A valve actuator's terminal box has to stay dry at IP67, and this part seals its lid. Box and lid are aluminium and meet on flat faces, left as die-cast, 104 × 119 mm with 3 mm corner radii. The box's wall is 4 mm thick, and grows inward round four M4 screws at (±46, ±53.5) mm from the middle, to 5 mm from each screw's axis. The lid comes off whenever the cable is connected, and the seal should survive that. Grease and outdoor weather reach the edge. 2,000 boxes are built a year.

Flat faces on both sides allow a flat sheet gasket, which needs no groove in either casting. It is cut from 1 mm chloroprene sheet with a steel-rule die, a cheap tool for this quantity. The screws squeeze it to about 0.8 mm, and rubber springs back when the lid is taken off. Nitrile stands the grease, but ozone and sunlight harden and crack it, and they reach this gasket's edge all round. Chloroprene stands both the weather and the grease on its edge.

The frame follows the box's outer edge and is 4 mm wide along the sides, as wide as the wall under it. Round each screw it reaches 5.5 mm inward from the axis. With 4.5 mm holes that leaves 3.25 mm of rubber on the inside and 3.75 mm outside, enough to cut cleanly and not tear. The four screws also hold the gasket in place, so it needs no glue.

The model, in CadQuery:

```python
"""Lid gasket."""

from math import copysign
import cadquery as cq

SKIN = 4
TBOX_W = 104
TBOX_H = 119
LID_SCREWS = [(u, v) for u in (46, -46) for v in (53.5, -53.5)]
RUBBER_T = 1  # chloroprene sheet, for the weather at its edge


def notches(screws, reach):
    """Blocks over the corners, from reach inside each screw's axis outward; cut from the room, they leave rubber round the screws."""
    centres = [(u + copysign(10, u), v + copysign(10, v)) for u, v in screws]
    return (
        cq.Workplane("XY")
        .pushPoints(centres)
        .rect(2 * (reach + 10), 2 * (reach + 10))
        .extrude(RUBBER_T)
        .edges("|Z")
        .fillet(reach - 1.5)
    )


outline = cq.Workplane("XY").rect(TBOX_W, TBOX_H).extrude(RUBBER_T).edges("|Z").fillet(3)
room = (
    cq.Workplane("XY")
    .rect(TBOX_W - 2 * SKIN, TBOX_H - 2 * SKIN)
    .extrude(RUBBER_T)
    .cut(notches(LID_SCREWS, 5.5))
    .edges("|Z and (>X or <X or >Y or <Y)")
    .fillet(1.5)
)
d = 4.5

result = (
    outline.cut(room)
    .faces(">Z")
    .workplane(origin=(0, 0, 0))
    .pushPoints(LID_SCREWS)
    .hole(d)
)
```
